- Twelve of these hold the sample tubes in a centrifuge rotor, each leaning 31 degrees with its tip outward.
- Datum: the flat seat round a hole in the rotor's cap, on the hole's axis; depth counted downward; mm.
- Hole: 21.5 through a 2.9 wall. The seat is 24.6 across.
- On the outer side, the rotor's skirt has a trough for the part: 21.4 across near the seat, 20 at its round end, 82.8 deep.
- Contents: round tubes up to 17 across, or sleeves that taper from 18.3 down to 16.9 with a round end.
- A 23 g tube at 4,500 rpm presses 350 N sideways into the trough side and 210 N toward the tip.
- The part must stay put when a tube is drawn out, and all twelve must weigh alike.
- Washed with detergent and ethanol. 48,000 a year.

The trough carries the sideways load if the outside lies in it, so the outside follows its taper, 21.4 to 20. A wall of 1.4 then leaves a bore of 18.6 to 17.2, which takes the tubes and gives the sleeves 0.15 all round. The taper also serves as draft.

I mould it in PA6-GF30 on one core pin, gated at the tip. A single cavity makes every cup, so their weights match.

The 210 N along the axis, and about 100 N from the cup's own 10 g, must not pull the cup through the cap. A collar, 24.4 across and 2 thick, rests on the seat with about 104 mm², so it bears 3 MPa. Upward, only the light drag of a tube acts. Six crush ribs just below the collar bite 0.15 into the hole and hold against that, without a tight tolerance on the whole diameter. The bore's mouth has a 0.5 chamfer to lead tubes in. It is 83.4 deep.

The model, in build123d:

```python
"""Pocket cup. z = 0 is the bottom of the bore and z runs up to the mouth; the rotor's seat, the brief's datum, is at z = CUP_SEAT = 81.4."""

from build123d import *

RIB_CRUSH = 0.15
POCKET_D, POCKET_END_D, POCKET_L = 18.6, 17.2, 83.4
CUP_WALL = 1.4
CUP_HOLE = 21.5
CUP_FLANGE = 24.4
CUP_SEAT = POCKET_L - 2


def turned(*profile):
    """A solid of revolution from (r, z) corners."""
    with BuildPart() as part:
        with BuildSketch(Plane.XZ):
            Polygon(*profile, align=None)
        revolve()
    return part.part


def ring(bore, d, low, high):
    return turned((bore / 2, low), (d / 2, low), (d / 2, high), (bore / 2, high))


def thimble(end_d, mouth_d, length):
    """A round-bottomed solid that stands on its tip."""
    r = end_d / 2
    with BuildPart() as part:
        with BuildSketch(Plane.XZ):
            with BuildLine():
                RadiusArc((0, 0), (r, r), -r)
                Polyline((r, r), (mouth_d / 2, length), (0, length), (0, 0))
            make_face()
        revolve()
    return part.part


def crush_ribs(radius, angles, low, high, side=1):
    """Ribs that bite on a shaft of this radius, or with side -1 in a hole, with a lead-in at their lower end."""
    rib = turned((0, low), (0.2, low), (0.5, low + 0.8), (0.5, high), (0, high))
    return [Rot(0, 0, angle) * Pos(radius + side * (0.5 - RIB_CRUSH), 0) * rib for angle in angles]


def cup_body():
    return Pos(0, 0, -CUP_WALL) * Rot(0, 0, 180) * thimble(POCKET_END_D + 2 * CUP_WALL, POCKET_D + 2 * CUP_WALL, POCKET_L + CUP_WALL)


with BuildPart() as cup:
    add(cup_body())
    add([ring(POCKET_D, CUP_FLANGE, CUP_SEAT, POCKET_L), *crush_ribs(CUP_HOLE / 2, range(30, 360, 60), CUP_SEAT - 3, CUP_SEAT, -1)])
    add(thimble(POCKET_END_D, POCKET_D, POCKET_L), mode=Mode.SUBTRACT)
    chamfer(cup.edges().group_by(Axis.Z)[-1].sort_by(SortBy.LENGTH)[0], 0.5)

result = cup.part
```
